This piece joins the three members of a rocket lander's leg to the top of its foot post; four are needed a year. Take the centre of the post's level top as datum, x outward and z up: the post is a 114.3 mm square aluminium tube, 6.35 wall, leaning 10°. A strut ends in a rod eye, 42 across with a 16 bore and a 21 wide ball, on a pin with a 50 mm shoulder at (0, 0, 55), and leaves inward at 30° from upright. Two 50 mm square braces of heat-treated aluminium, 6 wall, have centre lines through (-62.5, ±65, 30); they run inward, spread 32.7° each side, rise 10.5°, and start 34 mm from those points. A hard landing sends 10.9 kN up the post, and a drifting foot bends the brace joints. The braces must be removable and keep their full temper here.

Resolving 10.9 kN at the node puts about 13.7 kN of compression in the strut and 3.1 kN of tension in each brace. Three members at compound angles would need many welded plates and a fixture, so for four a year I mill one 6061 block, 76 mm high.

The base is 124 mm wide at its outer edge and widens toward the braces. It overlaps the post all round for a weld underneath. The strut stands in a short fork with a 21.1 gap. Its cheeks are 15 thick, so the pin bears at 13,700 / (2 x 16 x 15) = 29 MPa.

Each brace slides into a long fork with a 50.4 gap and 10.3 mm cheeks, and is bolted, which keeps weld heat out of this end. Four 10 mm holes stand in two rows 70 apart, so bending becomes a couple between the rows. They are reamed in a jig to take shoulder screws without play. The slots' inner corners have an 11 mm radius, so an ordinary long cutter reaches full depth.

CAD program (FreeCAD, mm):

```python
"""Leg node. The post is welded under it, the braces are bolted into its two long forks, and the strut stands in the short one."""

import FreeCAD as App
import Part
from FreeCAD import Vector
from math import asin, atan2, degrees, radians, tan

FRAME_TOP = 665
BEAM_W = 80
BEAM_H = 120
BEAM_AT = 710
BEAM_Z = FRAME_TOP - BEAM_H / 2
FRAME_OUT = BEAM_AT + BEAM_W / 2
FOOT_AT = 1718
LEAN = 10
POST_TOP = 400
POST_AT = FOOT_AT - POST_TOP * tan(radians(LEAN))
LEG_BASE_T, LEG_BASE, LEG_NODE_H, CUTTER_R = 30, 124, 76, 11
FORK_W, FORK_GAP, FORK_BACK, FORK_ROOT, FORK_REACH, FORK_FROM = 71, 50.4, 25, 18, 136, 12  # a leg node's fork round a brace
EYE_BORE = 16
CLEVIS_W = 51
CLEVIS_H = 50
CLEVIS_GAP = 21.1
CLEVIS_BACK = 40
STRUT_FOOT = Vector(POST_AT, 0, 455)
BRACE_TOP, BRACE_FOOT = Vector(FRAME_OUT + CLEVIS_BACK, 575, BEAM_Z), Vector(1585, 65, 430)
BRACE_ANGLE = degrees(atan2(BRACE_TOP.y - BRACE_FOOT.y, BRACE_FOOT.x - BRACE_TOP.x))
BRACE_BOLT_D, BRACE_BOLT_PITCH, BRACE_BOLTS_AT = 10, (22, 70), 85  # bolted, so that no weld softens it where a drifting foot bends it
BRACE_SPAN = (BRACE_FOOT - BRACE_TOP).Length
BRACE_SLOPE = degrees(asin((BRACE_TOP.z - BRACE_FOOT.z) / BRACE_SPAN))


def pattern(pitch, at=(0, 0)):
    """The corners of a rectangle of screws; a pitch of 0 gives two."""
    return [(at[0] + x, at[1] + y) for x in sorted({-pitch[0] / 2, pitch[0] / 2}) for y in sorted({-pitch[1] / 2, pitch[1] / 2})]


def cross_holes(shape, diameter, length, *places):
    """Cuts holes along the y of each place."""
    hole = Part.makeCylinder(diameter / 2, length, Vector(0, -length / 2, 0), Vector(0, 1, 0))
    return shape.cut([hole.transformed(place.toMatrix()) for place in places])


STRUT_FORK = App.Placement(Vector(0, 0, STRUT_FOOT.z - POST_TOP), App.Rotation())
BRACE_LUGS = [App.Placement(Vector(BRACE_FOOT.x - POST_AT, side * BRACE_FOOT.y, 0),
                            App.Rotation(Vector(0, 0, 1), -side * BRACE_ANGLE)) for side in (1, -1)]
BRACE_TILT = App.Placement(Vector(0, 0, BRACE_FOOT.z - POST_TOP), App.Rotation(Vector(0, 1, 0), BRACE_SLOPE))
FORK_HOLES = [[lug * BRACE_TILT * App.Placement(Vector(-along, 0, up), App.Rotation())
               for up, along in pattern(BRACE_BOLT_PITCH, (0, BRACE_BOLTS_AT))] for lug in BRACE_LUGS]


def fork_blocks(bottom, top):
    """The two long forks between two heights, before their slots are cut."""
    block = Part.makeBox(FORK_BACK + FORK_REACH, FORK_W, top - bottom, Vector(-FORK_REACH, -FORK_W / 2, bottom))
    return [block.transformed(lug.toMatrix()) for lug in BRACE_LUGS]


corners = [BRACE_LUGS[0].multVec(Vector(-FORK_ROOT, side * FORK_W / 2, 0)) for side in (1, -1)]
half = [Vector(LEG_BASE / 2, LEG_BASE / 2, 0), *corners]
outline = half + [Vector(p.x, -p.y, 0) for p in reversed(half)]
base = Part.Face(Part.makePolygon(outline + outline[:1]))
plate = base.extrude(Vector(0, 0, FORK_FROM))

web = base.translated(Vector(0, 0, FORK_FROM)).extrude(Vector(0, 0, LEG_BASE_T - FORK_FROM))
web = web.fuse(fork_blocks(FORK_FROM, LEG_BASE_T)).removeSplitter()
web = web.makeFillet(CUTTER_R, [e for e in web.Edges
                                if abs(e.CenterOfMass.x - corners[1].x) < 0.01
                                and abs(abs(e.CenterOfMass.y) - corners[1].y) < 0.01])

cheek_t = (CLEVIS_W - CLEVIS_GAP) / 2
cheeks = [Part.makeBox(CLEVIS_H, cheek_t, LEG_NODE_H - LEG_BASE_T, Vector(-CLEVIS_H / 2, y, LEG_BASE_T))
          for y in (-CLEVIS_W / 2, CLEVIS_GAP / 2)]
piece = web.fuse(fork_blocks(LEG_BASE_T, LEG_NODE_H) + cheeks).removeSplitter()

slot_h = LEG_NODE_H - FORK_FROM
slot = Part.makeBox(2 * FORK_REACH, FORK_GAP, slot_h, Vector(-FORK_ROOT - 2 * FORK_REACH, -FORK_GAP / 2, FORK_FROM))
slot = slot.makeFillet(CUTTER_R, [e for e in slot.Edges if abs(e.CenterOfMass.z - FORK_FROM - slot_h / 2) < 0.01])
piece = piece.cut([slot.transformed(lug.toMatrix()) for lug in BRACE_LUGS])
piece = piece.fuse(plate).removeSplitter()

piece = cross_holes(piece, EYE_BORE, CLEVIS_W, STRUT_FORK)
piece = cross_holes(piece, BRACE_BOLT_D, FORK_W + 2, *FORK_HOLES[0], *FORK_HOLES[1])

result = piece.removeSplitter()
Part.show(result)
```
